Design the plate that a small camera stands on in a pan and tilt head. It is held at one end only, on the edge of an upright plate 6.35 mm thick. From that edge rises a tab 12.5 mm wide and 6.05 mm high, the datum for what follows. Pilots for #4 screws lie 10.6 mm to either side of the tab's middle, each 8.5 mm deep; the screws are 12.7 mm long with 82 degree flat heads 5.5 mm across. The head's pan axis passes 29.8 mm from the tab, and the camera's 1/4-20 tripod screw should come within 3 mm of it. The camera has a flat base 50 mm square, weighs 283 g and may hang upside down. At full tilt a fixed post limits the plate's width to 37 mm. It is used indoors, and 1,000 are needed a year.

The camera needs a flat seat, so nothing may stand above this face. The plate is 6.35 mm ABS sheet, routed and countersunk. The tab ends 0.3 mm below the surface and the screw heads sit 0.6 mm below it. Sunk like that, the screws enter the upright's edge by 6.9 mm, 2.5 diameters.

The slot is 12.9 x 6.8 mm, loose enough for a sheet 0.3 mm over size. The cutter runs into each corner, so the tab's square edges don't bind.

The tripod hole is 27.5 mm from the slot, 2.3 mm from the pan axis, and its 6.75 mm clears the 6.35 mm thread. Hanging upside down, the camera pries on the edge of the upright: 2.8 N x 30.7 / 3.2 = 27 N, shared by the two screws.

At 31.75 mm wide the plate keeps clear of the post. The thinnest place is the 0.9 mm between each countersink's rim and the slot, the price of putting tab and screws in one line.

The model, in build123d:

```python
"""Top plate. The sheet's smooth face is the underside, on z = 0; the camera stands on the grained face, on z = 6.35. Slot at the origin, free end toward +x."""

from build123d import *

SHEET = 6.35
CLEAR_4 = 3.3
TOP_L, TOP_W, TOP_R = 44.45, 31.75, 2.6
TOP_LIP = 5.6  # short edge to the middle of the slot
SLOT_L, SLOT_W = 12.9, 6.8  # still takes the tab if the sheet is 0.3 over size
SLOT_RELIEF_R = 0.8  # the cutter runs into each corner to clear the tab's edges
TOP_SCREW_PITCH = 21.2
SINK_D, SINK_ANGLE = 6.5, 82
CAMERA_AT, CAMERA_D = 27.5, 6.75  # from the slot; clears a 1/4-20 UNC tripod screw


def top_plate_outline():
    with BuildSketch() as outline:
        with Locations((TOP_L / 2 - TOP_LIP, 0)):
            RectangleRounded(TOP_L, TOP_W, TOP_R)
    return outline.sketch


def top_plate_slot():
    with BuildSketch() as slot:
        Rectangle(SLOT_W, SLOT_L)
        inset = 1.3 * SLOT_RELIEF_R  # each circle just takes in its corner
        with GridLocations(SLOT_W - inset, SLOT_L - inset, 2, 2):
            Circle(SLOT_RELIEF_R)
    return slot.sketch


with BuildPart() as plate:
    extrude(top_plate_outline(), amount=SHEET)
    extrude(top_plate_slot(), amount=SHEET, mode=Mode.SUBTRACT)
    with Locations((CAMERA_AT, 0)):
        Hole(CAMERA_D / 2)
    with Locations((0, -TOP_SCREW_PITCH / 2, SHEET), (0, TOP_SCREW_PITCH / 2, SHEET)):
        CounterSinkHole(CLEAR_4 / 2, SINK_D / 2, SHEET, SINK_ANGLE)

result = plate.part
```
